Each jaw of a brick clamp hangs from four ball-guide blocks by one plate, and 120 plates are needed a year. Take the middle of its outer edge as datum. The blocks sit on top, 187.5 mm to either side, 120 and 320 mm inward; each is 70 mm wide with M8 threads on 57 × 45 mm and brings up to 8 kN, up or down. An 893 mm wide beam, 12 mm thick, hangs flush under the outer edge on eleven M6 screws at 75 mm pitch. Two air cylinders pull with 3.7 kN each on lugs standing 305 mm to either side, 47 mm inward. In the middle, a link swings through the plate's level from 270 mm inward, so that space stays open. The guides must run parallel without binding.

The blocks need support 320 mm inward, but the middle must stay open. The plate is 893 mm wide and 205 mm deep, with an 84 mm wide tongue running another 150 mm inward to each inner block. Filling in between the tongues would foul the link and add almost 3 kg. The tongue roots have 20 mm radii.

It is laser-cut from 8 mm S355. Ribs below will carry the bending, so the plate needn't be thicker.

Both block seats are milled 2 mm deep after welding, in one clamping, because the welds warp the plate. One seat's outer wall touches its blocks and is their datum. The other leaves 2 mm on each side, so those blocks settle on their own rail.

Sixteen 9 mm holes take the block screws. The eleven beam holes are 7 mm, a coarse fit that lets the beam find its place.

The part in CadQuery (millimetres):

```python
"""Carriage plate. A tongue runs inward on either side to the inner guide block. The origin is under the middle of the outer edge."""

import cadquery as cq

CLEAR = {4: 4.5, 6: 6.6, 8: 9, 10: 11, 12: 13.5}
FINGERS, FINGER_PITCH = 12, 75
FINGER_W = 68
FINGER_X = [FINGER_PITCH * (k - (FINGERS - 1) / 2) for k in range(FINGERS)]
BEAM_L = (FINGERS - 1) * FINGER_PITCH + FINGER_W
BEAM_T = 12
BEAM_Y = 480
TOP_SCREW_X = [x + FINGER_PITCH / 2 for x in FINGER_X[:-1]]
TOP_HOLE_D = 7  # coarse clearance, so that the beam finds its place
CARRIAGE_W, CARRIAGE_T = 205, 8
TONGUE_W, TONGUE_L, TONGUE_R = 84, 150, 20
BLOCK_SEAT_L, BLOCK_SEAT_DEPTH, BLOCK_SEAT_R, BLOCK_SEAT_PLAY = 283, 2, 8.5, 2
BLOCK_W = 70
BLOCK_HOLES = (57, 45)
BLOCK_Y = (160, 360)
BLOCK_SEAT_W = BLOCK_W + 2 * BLOCK_SEAT_PLAY
ARM_X = 187.5
BLOCK_SEAT_X = (-ARM_X, ARM_X - BLOCK_SEAT_PLAY)  # the second seat's outer wall is the blocks' datum


def grid(across, along):
    return [(i * across / 2, j * along / 2) for j in (-1, 1) for i in (-1, 1)]


BLOCK_SCREWS = [(s * ARM_X + u, y + v) for s in (-1, 1) for y in BLOCK_Y for u, v in grid(*BLOCK_HOLES)]

tip = -CARRIAGE_W - TONGUE_L
tongues = (
    cq.Workplane("XY", origin=(0, tip, 0))
    .pushPoints([(s * ARM_X, 0) for s in (-1, 1)])
    .box(TONGUE_W, TONGUE_L, CARRIAGE_T, centered=(True, False, False))
)
roots = cq.selectors.BoxSelector(
    (-ARM_X - TONGUE_W, -CARRIAGE_W - 1, -1),
    (ARM_X + TONGUE_W, -CARRIAGE_W + 1, CARRIAGE_T + 1),
)
seats = (
    cq.Workplane("XY", origin=(0, 0, CARRIAGE_T))
    .pushPoints([(x, tip) for x in BLOCK_SEAT_X])
    .rect(BLOCK_SEAT_W, 2 * BLOCK_SEAT_L)
    .extrude(-BLOCK_SEAT_DEPTH)
    .edges("|Z")
    .fillet(BLOCK_SEAT_R)
)
plate = (
    cq.Workplane("XY", origin=(0, -CARRIAGE_W, 0))
    .box(BEAM_L, CARRIAGE_W, CARRIAGE_T, centered=(True, False, False))
    .union(tongues)
    .edges("|Z and (<X or >X or <Y)")
    .fillet(2)
    .edges("|Z")
    .edges(roots)
    .fillet(TONGUE_R)
    .cut(seats)
    .copyWorkplane(cq.Workplane("XY", origin=(0, 0, CARRIAGE_T)))
    .pushPoints([(x, -BEAM_T / 2) for x in TOP_SCREW_X])
    .hole(TOP_HOLE_D)
    .pushPoints([(x, y - BEAM_Y) for x, y in BLOCK_SCREWS])
    .hole(CLEAR[8])
)

result = plate
```
